- Closes the lower end of a tug's hull and carries bumper, cameras, lights and antenna.
- Datum: x outward from the hull's corners, y from the centreline, z from the floor.
- Side walls, 4 mm thick, end at x −1 with outer faces at y ±220. The hood above has 30° chamfers to a 260 mm wide end face at x 156; follow it.
- Inside: floor at z 29 to 35, ledge at z 170 to 174. A scanner looks out above z 177.
- End face: depth camera window 90 × 28 at z 111, its M3 screws at y ±58, z 127; 18 mm lens at z 147, with M2 screws 16.5 mm off both ways.
- Bumper: M4 screws at z 39.5, at y 0 and ±75, and 80 and 150 mm along each chamfer; 3 mm lead in a 5 mm grommet at y −105.
- Chamfers: 10 mm high light, z 135, for 83 mm from each corner; M12 antenna at 48 mm, z 72, on the −y side.
- Someone may push the 300 kg tug here with 300 N. 240 a year.

The nose has to continue the hood's outline and hold everything at its given place, so I make it as one strip: 4 mm S235, laser-cut flat with its round openings, then folded twice by 60°. Two folds replace two welded corners that would show. The inside radius is 4 mm, one thickness.

It matches the side walls' thickness, so the weld joins equal edges. The strip runs from z 29 to 177, flush with the floor's underside and ending where the scanner's view begins. Floor and ledge hold it 135 mm apart, which keeps the end face stiff against a push.

The lights get slots 10.5 mm high that are open at the strip's ends, so each light can run on round the corner into the side wall. The camera screws are countersunk, because they sit in the visible face. The bumper's seven holes are plain 4.5 mm, and the antenna's is 12.5 mm.

CAD program (build123d, mm):

```python
"""Nose. Here x counts from the tug's middle, so the hull's corners, the brief's x 0, lie at x 990."""

from functools import cache
from math import atan2, cos, degrees, pi, radians, sin, tan
from build123d import *

def polar(r, angle, centre=(0, 0)):
    return (centre[0] + r * cos(radians(angle)), centre[1] + r * sin(radians(angle)))


def corners(x, y, centre=(0, 0)):
    return [(centre[0] + i * x, centre[1] + j * y) for i in (-1, 1) for j in (-1, 1)]


SIDES = (-1, 1)
CLEAR = {2: 2.4, 3: 3.4, 4: 4.5, 5: 5.5, 6: 6.6, 8: 9, 10: 11}
SINK = 2.24  # head of an ISO 10642 screw, in thread diameters
HALF_W = 220
WALL_T = 4
CORNER_X, NOSE_X, CHAMFER = 990, 1146, 30
NOSE_Y = HALF_W - (NOSE_X - CORNER_X) * tan(radians(CHAMFER))
NOSE_Z = 29
SLOT_Z = 177
GAP = 0.5
LIGHT_Z = 135
LIGHT_H = 10
LIGHT_NOSE = 83
BUMPER_H = 20
BUMPER_WALL = 3
BUMPER_RAIL = (4, 13)
BUMPER_RAIL_Z = NOSE_Z + BUMPER_H - BUMPER_WALL - BUMPER_RAIL[1] / 2
BUMPER_SCREW_Y, BUMPER_SCREW_S = (-75, 0, 75), (80, 150)  # across the end face and along the chamfers
WINDOW, WINDOW_Z = (90, 28), 111
LENS_D, LENS_Z = 19, 147
LENS_SCREWS = corners(16.5, 16.5, (0, LENS_Z))
CAMERA_SCREWS = [(s * 58, 127) for s in SIDES]
ANTENNA_S, ANTENNA_Z = 48, 72
TAPE_HOLE, TAPE_HOLE_D = (-105, BUMPER_RAIL_Z), 5
CUT = Mode.SUBTRACT


def outline(points):
    """A polygon; a third number rounds that corner."""
    area = sum(a[0] * b[1] - b[0] * a[1] for a, b in zip(points, points[1:] + points[:1]))
    with BuildSketch() as sketch:
        Polygon(*[p[:2] for p in (points if area > 0 else points[::-1])], align=None)
        for x, y, r in (p for p in points if len(p) > 2):
            fillet(sketch.vertices().sort_by_distance((x, y, 0))[0], r)
    return sketch.sketch


def aim(point, way):
    """A place at point whose z points along way."""
    return Location(Plane(origin=point, z_dir=way))


def nose_line(inset):
    """Corner and tip of the nose's plan, inset from the outside."""
    return (CORNER_X - inset * tan(radians(CHAMFER / 2)), HALF_W - inset), (NOSE_X - inset, NOSE_Y - inset * tan(radians(45 - CHAMFER / 2)))


def on_chamfer(s, inset, side=1):
    """The point s along the nose's chamfer from its corner, inset from the outside."""
    x, y = polar(-inset, 90 - CHAMFER, polar(s, -CHAMFER, (CORNER_X, HALF_W)))
    return (x, side * y)


def both_sides(half):
    """An outline from its half at +y."""
    return half + [(p[0], -p[1], *p[2:]) for p in half[::-1]]


def strip(line, t):
    """The section of a strip bent along its centre line, with an inside radius of one thickness."""
    ways = [atan2(b[1] - a[1], b[0] - a[0]) for a, b in zip(line, line[1:])]
    turns = [(b - a + pi) % (2 * pi) - pi for a, b in zip(ways[:1] + ways, ways + ways[-1:])]
    faces = [[(*polar(side * t / 2 / cos(turn / 2), degrees(way + turn / 2) + 90, p), *([t if turn * side > 0 else 2 * t] if abs(turn) > 1e-6 else []))
              for p, way, turn in zip(line, ways[:1] + ways, turns)] for side in SIDES]
    return outline(faces[0] + faces[1][::-1])


def circles(d, points):
    with BuildSketch() as sketch:
        with Locations(*points):
            Circle(d / 2)
    return sketch.sketch


BUMPER_SCREWS = ([((NOSE_X, y, BUMPER_RAIL_Z), (1, 0, 0)) for y in BUMPER_SCREW_Y]
                 + [((*on_chamfer(along, 0, s), BUMPER_RAIL_Z), (*polar(1, s * (90 - CHAMFER)), 0)) for s in SIDES for along in BUMPER_SCREW_S])
SUNK_HOLE = {2: 2.4, 3: 3.4, 4: 4.8, 6: 9.5}  # through holes under countersunk heads, by thread size


@cache
def make_nose():
    start = WALL_T * tan(radians(CHAMFER / 2))
    with BuildPart() as nose:
        with BuildSketch(Plane.XY.offset(NOSE_Z)):
            add(strip(both_sides([on_chamfer(start, WALL_T / 2), nose_line(WALL_T / 2)[1]]), WALL_T))
        extrude(amount=SLOT_Z - NOSE_Z)
        with BuildSketch(Plane.YZ.offset(NOSE_X)):
            with Locations((0, WINDOW_Z)):
                SlotOverall(*WINDOW)
            add(circles(LENS_D, [(0, LENS_Z)]))
            add(circles(TAPE_HOLE_D, [TAPE_HOLE]))
        extrude(amount=-WALL_T, mode=CUT)
        for d, points in ((2, LENS_SCREWS), (3, CAMERA_SCREWS)):
            with Locations(*[aim((NOSE_X, y, z), (1, 0, 0)) for y, z in points]):
                CounterSinkHole(SUNK_HOLE[d] / 2, SINK * d / 2, WALL_T, 90)
        for s in SIDES:
            with Locations(Pos(*on_chamfer(0, 0, s), LIGHT_Z) * Rot(0, 0, -s * CHAMFER)):
                Box(2 * LIGHT_NOSE, 4 * WALL_T, LIGHT_H + GAP, mode=CUT)
        with Locations(aim((*on_chamfer(ANTENNA_S, 0, -1), ANTENNA_Z), (*polar(1, CHAMFER - 90), 0))):
            Hole(6.25, WALL_T)
        with Locations(*[aim(*screw) for screw in BUMPER_SCREWS]):
            Hole(CLEAR[4] / 2, WALL_T)
    return nose.part


result = make_nose()
```
